The output of a servo, 100,000 a year, turns the horn with 0.78 N m at stall, while a rod pulls sideways with 104 N at z 17.5 (z from the wheel's underside). An 11-tooth pinion (module 0.5, 20°, shift +0.4) drives it from 11 mm away at z 0.1 to 4.4, with a 14.9 mm wheel above it to z 6.7; 6 x 10 x 3 mm bearings sit on a fixed spigot from z -1.7 and in the cover from z 7.7, and another wheel passes below z -2.1. A sensor's 2 x 3 mm blade enters from below to z 5.1, the horn needs a 25-tooth spline, 5.9 mm across, from z 12 to 15.4 with an M3 screw, and fixed lugs beyond 5.1 mm radius, from z 4.4 up, have faces 1 mm beyond the radii at ±93° from neutral.

Teeth, spline, sensor slot and stop must keep their angles to each other, so they come out of one metal injection mould. The steel is case-hardened, since the 95 N tooth load presses the flanks with about 1,150 MPa.

The wheel has 44 - 11 = 33 teeth and is 4 mm wide. A 12.4 mm hub under it takes the lower bearing by its outer ring, which saves height. Above, a 6.7 mm shoulder stays clear of the neighbouring wheel and leads to a 5.99 mm journal. Both bearing fits slide by 0.01 mm and are ground in one holding.

The slot is 2.1 mm wide, but four ribs leave 1.94 mm for the 2 mm blade, so the sensor follows without play; a funnel guides the blade in. The stop is a flat dog, 2 mm thick and 7.3 mm long, that meets the lugs face to face. The M3 thread is 6.2 mm deep and ends above the slot.

CAD program (CadQuery, mm):

```python
"""Output gear."""

from math import acos, cos, pi, radians, sin, tan
import cadquery as cq

DRAFT = 0.5
COVER_DRAFT = 1.5
EDGE_R = 0.25


class Gear:
    def __init__(self, module, teeth, shift, pressure_angle=20, backlash=0.02):
        self.module = module
        self.teeth = teeth
        self.shift = shift
        self.pressure_angle = pressure_angle
        self.backlash = backlash

    @property
    def tip_d(self):
        return self.module * (self.teeth + 2 + 2 * self.shift)

    @property
    def root_d(self):
        return self.module * (self.teeth - 2.5 + 2 * self.shift)


SHIFT = 0.4
OUTPUT_WHEEL = Gear(0.5, 33, -SHIFT)
SPLINE, SPLINE_ROOT_D = Gear(0.22, 25, -0.1, 30, 0), 5.1  # 25T servo spline, 5.9 across
END_PLAY = 0.2
BREAK, LEAD_IN = 0.1, 0.3
OUTPUT_Z, OUTPUT_W, SHOULDER_D, SPLINE_L, SHAFT_TOP_Z = 29.8, 4.0, 6.7, 3.6, 45.2
BEARING_BORE, BEARING_D, BEARING_W = 6, 10, 3  # two MR106ZZ, static rating 218 N
LOWER_Z, UPPER_Z, GEAR_HUB_D = 28.1, 37.5, 12.4  # 9.4 apart; a stall on the rod loads them with 170 N and 220 N at most
SLIDE_FIT = 0.01  # the case grips the standing rings, and the output gear slides into the turning ones by hand
LOWER_SEAT_D, JOURNAL_D = BEARING_D + SLIDE_FIT, BEARING_BORE - SLIDE_FIT
RING_RELIEF, RELIEF_D = 0.2, 8.6  # the shoulders touch one ring only
SLOT_W, SLOT_L, SLOT_DEPTH, SLOT_FUNNEL = 2.1, 3.8, 5.4, 0.5  # takes the potentiometer's blade
SLOT_RIB_D, SLOT_RIB_PITCH, SLOT_BITE = 0.5, 1.6, 0.03  # four ribs bite into the blade's flats and leave no play
DOG_R, DOG_T, DOG_H = 7.3, 2.0, 3.2  # meets the cover's stop lugs face to face
HORN_SCREW_D = 3
TAP_DRILL_D = 2.5
TAP_DEPTH = 6.2
TAP_DRILL_DEPTH = 7.4
BLADE_T = 2.0


def level(z, x=0):
    return cq.Workplane("XY", origin=(x, 0, z))


def polar(r, angle):
    return r * cos(angle), r * sin(angle)


def turned(*outline):
    """A half section through (diameter, z) corners, revolved about z."""
    points = [(d / 2, z) for d, z in outline]
    return cq.Workplane("XZ").polyline(points).close().revolve(360, (0, 0), (0, 1))


def rounded(length, width, r):
    """A rectangle with rounded corners."""
    return cq.Sketch().rect(length, width).vertices().fillet(r).reset()


def flank(gear, low_d, high_d, steps):
    """(radius, half angle) along an involute flank; inside the base circle it runs radially."""
    alpha = radians(gear.pressure_angle)
    pitch_d = gear.module * gear.teeth
    base_d = pitch_d * cos(alpha)
    thick = gear.module * (pi / 2 + 2 * gear.shift * tan(alpha)) - gear.backlash
    points = []
    for k in range(steps + 1):
        d = low_d + (high_d - low_d) * k / steps
        angle = acos(min(base_d / d, 1))
        points.append((d / 2, thick / pitch_d + tan(alpha) - alpha - tan(angle) + angle))
    return points


def toothed(gear):
    """A gear's outline with rounded roots, and a tooth on +x."""
    root_r, blend, pitch = gear.root_d / 2, gear.module / 3, 2 * pi / gear.teeth
    side = flank(gear, gear.root_d + 2 * blend, gear.tip_d, 5)
    heel = side[0][1] + blend / root_r
    fillet_r, fillet_a = root_r + 0.3 * blend, heel - 0.65 * blend / root_r
    outline = cq.Workplane("XY").moveTo(*polar(root_r, -heel))
    for k in range(gear.teeth):
        turn = k * pitch
        rising = [polar(r, turn - a) for r, a in side]
        falling = [polar(r, turn + a) for r, a in side[::-1]]
        outline = (
            outline.threePointArc(polar(fillet_r, turn - fillet_a), rising[0])
            .spline(rising[1:], includeCurrent=True)
            .threePointArc(polar(gear.tip_d / 2, turn), falling[0])
            .spline(falling[1:], includeCurrent=True)
            .threePointArc(polar(fillet_r, turn + fillet_a), polar(root_r, turn + heel))
            .threePointArc(polar(root_r, turn + pitch / 2), polar(root_r, turn + pitch - heel))
        )
    return outline.close()


def spline_outline(minor_d):
    """Corners of the 25T servo spline above a diameter."""
    side = flank(SPLINE, minor_d, SPLINE.tip_d, 2)
    tooth = [(r, -a) for r, a in side] + [(side[-1][0], 0)] + side[::-1]
    return [polar(r, 2 * pi * k / SPLINE.teeth + a) for k in range(SPLINE.teeth) for r, a in tooth]


def tip_break(d, z, size):
    """The ring that chamfers teeth that are d across, at their upper end z."""
    reach = 2 * size
    return turned((d - reach, z), (d + reach, z), (d + reach, z - 2 * size))


OUTPUT_L, SHOULDER_H, GEAR_HUB_L = SHAFT_TOP_Z - OUTPUT_Z, UPPER_Z - END_PLAY - OUTPUT_Z, OUTPUT_Z - LOWER_Z
SPLINE_FOOT, SEAT_FLOOR = OUTPUT_L - SPLINE_L, BEARING_W - GEAR_HUB_L
DRILL_POINT = TAP_DRILL_D / 2 / tan(radians(59))


def spline_shaft():
    """The 25T servo spline with its lead-in."""
    spline = level(SPLINE_FOOT).polyline(spline_outline(SPLINE_ROOT_D)).close().extrude(SPLINE_L)
    return spline.cut(tip_break(SPLINE.tip_d, OUTPUT_L, LEAD_IN))


def output_gear_blank():
    """The output gear without its thread."""
    mouth = SEAT_FLOOR + RING_RELIEF
    wheel = toothed(OUTPUT_WHEEL).extrude(OUTPUT_W).cut(tip_break(OUTPUT_WHEEL.tip_d, OUTPUT_W, BREAK))
    shaft = turned((0, OUTPUT_W), (SHOULDER_D + BREAK, OUTPUT_W), (SHOULDER_D, SHOULDER_H), (JOURNAL_D, SHOULDER_H),
                   (JOURNAL_D, SPLINE_FOOT - LEAD_IN), (SPLINE.tip_d, SPLINE_FOOT), (0, SPLINE_FOOT))

    # Stop dog, and the hub that takes the lower bearing down to the first wheel
    dog = level(OUTPUT_W, DOG_R / 2).placeSketch(rounded(DOG_R, DOG_T, EDGE_R)).extrude(DOG_H, taper=DRAFT)
    hub_root_d = GEAR_HUB_D + 2 * GEAR_HUB_L * tan(radians(COVER_DRAFT))
    hub = turned((0, -GEAR_HUB_L), (GEAR_HUB_D, -GEAR_HUB_L), (hub_root_d, 0), (0, 0))
    seat = turned((0, -GEAR_HUB_L), (LOWER_SEAT_D + 2 * LEAD_IN, -GEAR_HUB_L), (LOWER_SEAT_D, LEAD_IN - GEAR_HUB_L),
                  (LOWER_SEAT_D, SEAT_FLOOR), (RELIEF_D, SEAT_FLOOR), (RELIEF_D, mouth), (0, mouth))

    # Ribbed slot for the potentiometer's blade, whose funnel turns the blade into line
    ribbed = (
        rounded(SLOT_L, SLOT_W, SLOT_FUNNEL)
        .rarray(SLOT_RIB_PITCH, BLADE_T - 2 * SLOT_BITE + SLOT_RIB_D, 2, 2)
        .circle(SLOT_RIB_D / 2, mode="s")
        .reset()
    )
    slot = level(mouth).placeSketch(ribbed).extrude(SLOT_DEPTH - mouth)
    funnel = (
        level(mouth)
        .placeSketch(rounded(SLOT_L + 2 * SLOT_FUNNEL, SLOT_W + 2 * SLOT_FUNNEL, 2 * SLOT_FUNNEL))
        .extrude(2 * SLOT_FUNNEL, taper=35)
    )
    return spline_shaft().union(shaft).union(wheel).union(dog).union(hub).cut(seat).cut(slot).cut(funnel)


drill_end = OUTPUT_L - TAP_DRILL_DEPTH
thread_end = OUTPUT_L - TAP_DEPTH
# M3 thread for the horn screw
thread = turned((0, OUTPUT_L), (HORN_SCREW_D + 2 * BREAK, OUTPUT_L), (HORN_SCREW_D, OUTPUT_L - BREAK),
                (HORN_SCREW_D, thread_end), (TAP_DRILL_D, thread_end), (TAP_DRILL_D, drill_end),
                (0, drill_end - DRILL_POINT))

result = output_gear_blank().cut(thread)
```
